A 4000/5 A measuring transformer, class 0.5 at 50 and 60 Hz, needs 10,000 magnetic cores a year to link one busbar pack with 800 secondary turns. The secondary asks for about 11 V at rated current, and the core must saturate before five times that current to protect the meter. Measured from the window's centre, it surrounds a tunnel 132 × 67.6 mm outside and four screw wells of 9.7 mm diameter at (±72.5, ±16), inside a case with 214 × 152 mm of room, and insulation and winding add 9.1 mm to its inner and outer edges.

Saturation sets the section. Strip 12 mm wide, built up 9.2 mm, holds 106 mm² of iron. At 2 T and 60 Hz that supports 45 V, less than the 55 V asked at five times rated current. At rated load it runs near 0.59 T.

A closed ring of grain-oriented steel keeps the magnetising current low enough for the class, because there is no air gap. I wind 0.27 mm strip on a rectangular mandrel, about 33 turns, spot-weld the tail and anneal it.

The screw wells fix the eye's width: 2 × (77.35 + 9.1) is 172.9 mm, so I take 174. The tunnel needs 85.8 mm of height, and I take 90. The outside comes to 192.4 × 108.4 mm, or 210.6 mm wide once wound. Inner corners have a 14 mm radius, so the strip bends gently.

The part in OpenSCAD (millimetres):

```openscad
// Core.

$fn = 96;

// eye, build and strip width
core_w = 174;
core_h = 90;
core_r = 14;
core_build = 9.2;
core_strip = 12;

module rounded_rectangle(w, h, r) {
    offset(r = r)
        square([w - 2 * r, h - 2 * r], center = true);
}

// The core's outline, grown inward and outward.
module core_band(grow = 0) {
    difference() {
        core_outline(core_build + grow);
        core_outline(-grow);
    }
}

module core_outline(reach) {
    rounded_rectangle(core_w + 2 * reach, core_h + 2 * reach, core_r + reach);
}

linear_extrude(height = core_strip, center = true)
    core_band();
```
